This shaft turns a disc brush at 100 rpm, close above wet, gritty paving. A gearmotor drives it from above.

Heights are from the underside of the lower bearing, up positive:
- Two 6202 bearings, 15 × 35 × 11 mm, stacked from 0 to 22.
- Lip seal for a 20 mm shaft, from -8 to -1.
- Brush hub, 15 mm bore with a 5 mm keyway, from -37 to -12. It must come off downward.
- Gearmotor's hollow output, 14 mm bore with a 5 mm keyway, from 28 to 80.
- Keys are 5 × 5 × 16 mm.

Loads: 6.4 N m peak torque, and a 35 N m tilting moment when someone leans on the brush head.

Yearly need: 120.

The seal and bearings settle most of the diameters. A 20 mm collar from -12 to 0 does three jobs: the seal runs on it, the lower bearing rests on its top, and the hub stops against its underside. A circlip groove of 14.3 mm at 22 holds the bearings down on it.

The shaft is of stainless 420, hardened to 50 HRC, because a lip seal's track in grit needs at least 45 HRC, about 420 HB. Stainless 303 resists rust better and turns well, but it has only about 200 HB: the lip would wear a groove into the collar and let water and grit through to the bearings. Tempering stays below 300 °C, which keeps the 420's own resistance to rust, so the track needs no plating. The keyways and the thread are cut before hardening. The seal's track and the seats of the bearings, hub and gearmotor are ground afterwards, the track without feed along the shaft, so that no spiral marks carry water under the lip. At the 15 mm bearing seat the tilting moment gives 35,000 / 331 = 106 MPa. Inside the hub, the keyway and the end thread cut the section modulus to about 250 mm³, so the stress there is at most about 140 MPa.

The shaft ends 1 mm short of the hub's lower face. A screw and washer in an 18 mm deep M6 thread therefore clamp the hub, not the shaft. Above the bearings it steps down to 14 mm and reaches 62, which puts 34 mm inside the gearmotor. The keyways are milled 3 mm deep. Peak torque puts 914 N on the upper key, about 42 MPa on its flat side.

The model, in CadQuery:

```python
"""Spindle. Its z = 0 lies at the bristles' tips, 138 mm below the underside of the lower bearing.

Stainless 420, hardened to 50 HRC; the seal's track and the seats of bearings, hub and gearmotor are ground afterwards."""

import cadquery as cq

CLIP_GROOVE = 1.1
BEARING_PRESS = 0.01


def round_piece(profile):
    """A round piece about the z axis, from the corners (radius, z) of its half section."""
    return cq.Workplane("XZ").polyline(profile).close().revolve(360, (0, 0), (0, 1))


def ring(bore, outside, length, z=0):
    return cq.Workplane("XY", origin=(0, 0, z)).circle(outside / 2).circle(bore / 2).extrude(length)


def keyway(d, z, key):
    """The pocket for a key (width, length, depth) at +x of a shaft."""
    return cq.Workplane("YZ", origin=(d / 2 - key[2], 0, z)).slot2D(key[1], key[0], 90).extrude(key[0])


KEY = (5, 16, 3)
ARM_Z = 160
HUB_LOW = 101
HUB_TOP = 126
SPINDLE_D = 15
COLLAR_D = 20
BEARING_Z = 138
SPINDLE_END_D = 14
SPINDLE_TOP = 200
SPINDLE_KEYS = (114, 184)
SPINDLE_LOW = HUB_LOW + 1
SPINDLE_GROOVE = 14.3
SPINDLE = [(SPINDLE_D / 2 - 0.8, SPINDLE_LOW), (SPINDLE_D / 2 - 0.01, SPINDLE_LOW + 0.8), (SPINDLE_D / 2 - 0.01, HUB_TOP), (COLLAR_D / 2, HUB_TOP), (COLLAR_D / 2, BEARING_Z - 1.5), (COLLAR_D / 2 - 0.6, BEARING_Z),
           ((SPINDLE_D + BEARING_PRESS) / 2, BEARING_Z), ((SPINDLE_D + BEARING_PRESS) / 2, ARM_Z + 3), (SPINDLE_END_D / 2 - 0.01, ARM_Z + 4), (SPINDLE_END_D / 2 - 0.01, SPINDLE_TOP - 0.8), (SPINDLE_END_D / 2 - 0.8, SPINDLE_TOP)]
SPINDLE_THREAD = 18

spindle = round_piece([(0, SPINDLE_LOW + SPINDLE_THREAD), (3, SPINDLE_LOW + SPINDLE_THREAD), (3, SPINDLE_LOW), *SPINDLE, (0, SPINDLE_TOP)])
spindle = spindle.cut(ring(SPINDLE_GROOVE, SPINDLE_D + 2, CLIP_GROOVE, ARM_Z))
for d, z in zip((SPINDLE_D, SPINDLE_END_D), SPINDLE_KEYS):
    spindle = spindle.cut(keyway(d, z, KEY))

result = spindle
```
